- Crank that turns a valve's rotor by 90 degrees and stops it at both ends. Heights are from the casing's top face, radii from the spindle axis.
- Spindle: 3.97 mm square from 6 to 12.2 mm high, standing on a small shoulder and tapped M2.5. The clamping screw's head is 5 mm wide and 2.1 mm high.
- Push rod: a bought ball, 5 mm between flats, centred at radius 8 mm and height 17.5 mm, held from above by an M2.5 x 10 screw. Its housing is 9.5 mm across and 3.6 mm thick, and must swing clear of the clamping screw.
- Stops: two rubber rods, 4 mm in diameter and 5 mm high, stand on the casing at radius 8 mm, 140.5 degrees apart. The arm swings within those 140.5 degrees.
- Rod force up to 28 N either way.
- Sweat and oil; silver-plated surroundings.
- 800 a year.

Two levels have to be served from one crank: rubber close to the casing and a ball well above it. I put a pin below and a post above at the same 8 mm radius, and mill the whole from nickel silver bar.

The pin is 3 mm in diameter. It touches a 4 mm rubber when their centres are 3.5 mm apart, which is 25.3 degrees at this radius, so the swing between stops comes to 90. It ends 1 mm above the casing.

The hub is 9 mm across and 6.5 mm high with a broached 4 mm square. It stands 0.3 mm above the spindle, so the screw clamps the arm and not the spindle's end.

The 4.6 mm post rises 2.5 mm, which carries the ball's housing 1.1 mm over the screw head. It is tapped M2.5, 6.6 mm deep. At its foot 28 N bends it to 28 x 5 / 8.7 = 16 MPa.

The model, in OpenSCAD:

```openscad
// Stop arm. z = 0 lies 13 mm below the casing's top face, on the spindle's axis.

$fn = 96;

CASING_TOP = 13;
SQUARE = 4;
CRANK = 8;
STOP_PIN = 3;
ARM_Z = 19;
HUB_TOP = 25.5;
BALL_Z = 30.5;
BALL_W = 5;

top = BALL_Z - BALL_W / 2;
eps = 0.01;

module arm() {
    translate([0, 0, ARM_Z])
        linear_extrude(HUB_TOP - ARM_Z)
            difference() {
                hull() {
                    circle(r = 4.5);
                    translate([CRANK, 0]) circle(r = 2.5);
                }
                square(SQUARE, center = true);
            }
}

module boss() {
    translate([CRANK, 0, HUB_TOP - eps])
        cylinder(r = 2.3, h = top - HUB_TOP + eps);
}

module stop_pin() {
    translate([CRANK, 0, CASING_TOP + 1])
        cylinder(d = STOP_PIN, h = ARM_Z - CASING_TOP - 1 + eps);
}

module screw_hole() {
    translate([CRANK, 0, top - 6.6])
        cylinder(r = 1.25, h = 6.6 + eps);  // M2.5
}

difference() {
    union() {
        arm();
        boss();
        stop_pin();
    }
    screw_hole();
}
```
